A hook locks the folding arm of a spraying drone by pulling on this cross pin. The makers need 1,600 a year.

- The pin sits in two ears, each 6.7 mm thick, with a 10.6 mm gap between them. One ear is bored 12 mm, the other 6 mm, on one axis.
- The hook works in the gap and has a 10 mm round seat.
- Machining scatter changes the hook's closing force. The fitter must be able to move the hook's seat 0.6 mm either way along the pull, with a common spanner, and then fix it.
- The pin must go in from one side, after the hook is in place.
- Pull: 2 kN when shut, up to 4.5 kN in flight.
- Fertiliser and wash water reach it.

Adjustment without shims suggests an eccentric. The part between the ears is 10 mm across and set 0.6 mm off the journals' axis. At mid-travel the offset lies square to the pull, so a quarter turn either way moves the seat by 0.6 mm.

The journals are 11.98 and 5.98 mm. The eccentric stays inside the larger one's outline, so the whole pin passes through the 12 mm ear. Its lower shoulder rests on the far ear, and a lock nut on the M6 end clamps that ear alone; the gap isn't squeezed. Two flats, 10 mm across and 5 mm high, take the spanner.

The small journal is the weakest place. Half of 4.5 kN on 28 mm² shears it with only 80 MPa, but the same force also bends it: the middle of the ear is 3.35 mm from the shoulder, and 2,250 N × 3.35 mm on a section modulus of 21 mm³ gives 360 MPa, without counting on the nut's clamping. Annealed stainless 303 turns freely, but yields at about 240 MPa. So the pin is made of stainless 17-4 PH, aged to H1025, which yields at 1,000 MPa, can still be turned with carbide and, passivated, stands the wet. The pin is turned from bar, then the eccentric and flats are milled.

CAD program (build123d, mm):

```python
"""Catch pin. An eccentric: turned by its flats, it takes up 0.6 each way, until the lever shuts with 60 N and presses the hinge's faces together with 2 kN. Its nut then locks it."""

from build123d import *

CATCH_D, CATCH_THROW, CATCH_JOURNALS, CATCH_FLATS, CATCH_THREAD_L = 10, 0.6, (12, 6), (10, 5), 9
LATCH_EARS = 24
LATCH_GAP = 10.6
Z = Vector(0, 0, 1)
UP = (Align.CENTER, Align.CENTER, Align.MIN)
BOTH = (-1, 1)


def facing(at, way):
    """A place whose z points along way."""
    return Plane(origin=at, z_dir=way).location


def outline(points, plane=Plane.XY, radius=0):
    turn = sum(a[0] * b[1] - b[0] * a[1] for a, b in zip(points, points[1:] + points[:1]))
    with BuildSketch(plane) as sketch:
        Polygon(*(points if turn > 0 else points[::-1]), align=None)
        if radius:
            fillet(sketch.vertices(), radius)
    return sketch.sketch


def spin(profile, mode=Mode.ADD):
    """Revolves (radius, z) points about z."""
    revolve(outline(profile, Plane.XZ).faces(), Axis.Z, mode=mode)


def rod(at, along, d, length, mode=Mode.ADD):
    with Locations(facing(at, along)):
        Cylinder(d / 2, length, align=UP, mode=mode)


def catch_pin_profile():
    """From the thread's tip, before the eccentric and the flats are milled."""
    big, small = (d / 2 - 0.01 for d in CATCH_JOURNALS)
    tip, top = -LATCH_EARS / 2 - CATCH_THREAD_L, LATCH_EARS / 2 + CATCH_FLATS[1]
    return [(small - 0.6, tip), (small, tip + 0.6), (small, -LATCH_GAP / 2), (big, -LATCH_GAP / 2), (big, top - 0.5), (big - 0.5, top)]


profile, (across, height) = catch_pin_profile(), CATCH_FLATS
with BuildPart() as waste:
    rod((0, 0, -LATCH_GAP / 2), Z, 2 * CATCH_D, LATCH_GAP)
    rod((0, CATCH_THROW, -LATCH_GAP / 2), Z, CATCH_D, LATCH_GAP, Mode.SUBTRACT)
with BuildPart() as part:
    spin([(0, profile[0][1]), *profile, (0, profile[-1][1])])
    add(waste.part, mode=Mode.SUBTRACT)
    with Locations(*[(s * across, 0, LATCH_EARS / 2) for s in BOTH]):
        Box(across, 2 * across, height, align=UP, mode=Mode.SUBTRACT)

result = part.part
```
